- A band saw's upper wheel hangs on an iron slide that moves up and down in a frame. One strip on each side keeps the slide from tipping out forwards.
- Datum: the wheel's axis with the blade tight, and the middle of the slideway.
- Frame: flat pads from 65 to 95 mm aside (76 between threads) and from 117 mm below to 114 mm above, with M8 threads 77.5 mm aside, 90 mm below and 74 mm above.
- Slide: 130 mm wide, from 72 mm below to 60 mm above. It has 0.1 mm of play in depth, and moves 35 mm down and 10.5 mm up.
- Room ahead of the pads: 30 mm.
- Load: 2,600 N of blade pull, 54 mm in front of the tension screw, tips the slide: 2,600 x 54/132 = 1,060 N at its upper edge, half on each strip.
- Greased, with chips and mist about; 800 a year.

Each strip must hold back 530 N at any height of the slide without letting the wheel lean.

It is a plain bar, 215 x 35 x 8 mm, laser cut from C45 and deburred. The width reaches from the pad's outer edge to 5 mm over the slide. The length covers the slide's whole run, from 107 mm below the datum to 70.5 mm above. Two 9 mm holes stand 164 mm apart on the centre line, so the same piece fits both sides.

The worst case is the slide at its lowest, when its upper edge presses 49 mm below the upper screw. The moment is 530 x 49 x 115/164 = 18 N m, and over a section modulus of 373 mm³ that is 49 MPa. The strip then bows about 0.1 mm. At 5 mm thick it would bow four times as far, and the wheel would lean with it.

It is blackened, because the slide would soon scrape off paint.

The model, in OpenSCAD:

```openscad
// Keeper strip.
// Origin: middle of the face that lies on the pad, 77.5 mm aside of the wheel's axis and 8 mm below it.
// x points back into the frame, z up.

$fn = 96;

KEEPER_W = 35;
KEEPER_L = 215;
KEEPER_T = 8;
KEEPER_HOLES = [-82, 82];
KEEPER_HOLE_D = 9;
eps = 0.01;

module keeper_strip() {
    difference() {
        translate([-KEEPER_T, -KEEPER_W / 2, -KEEPER_L / 2])
            cube([KEEPER_T, KEEPER_W, KEEPER_L]);
        for (z = KEEPER_HOLES)
            translate([-KEEPER_T - eps, 0, z])
                rotate([0, 90, 0])
                    cylinder(d = KEEPER_HOLE_D, h = KEEPER_T + 2 * eps);
    }
}

keeper_strip();
```
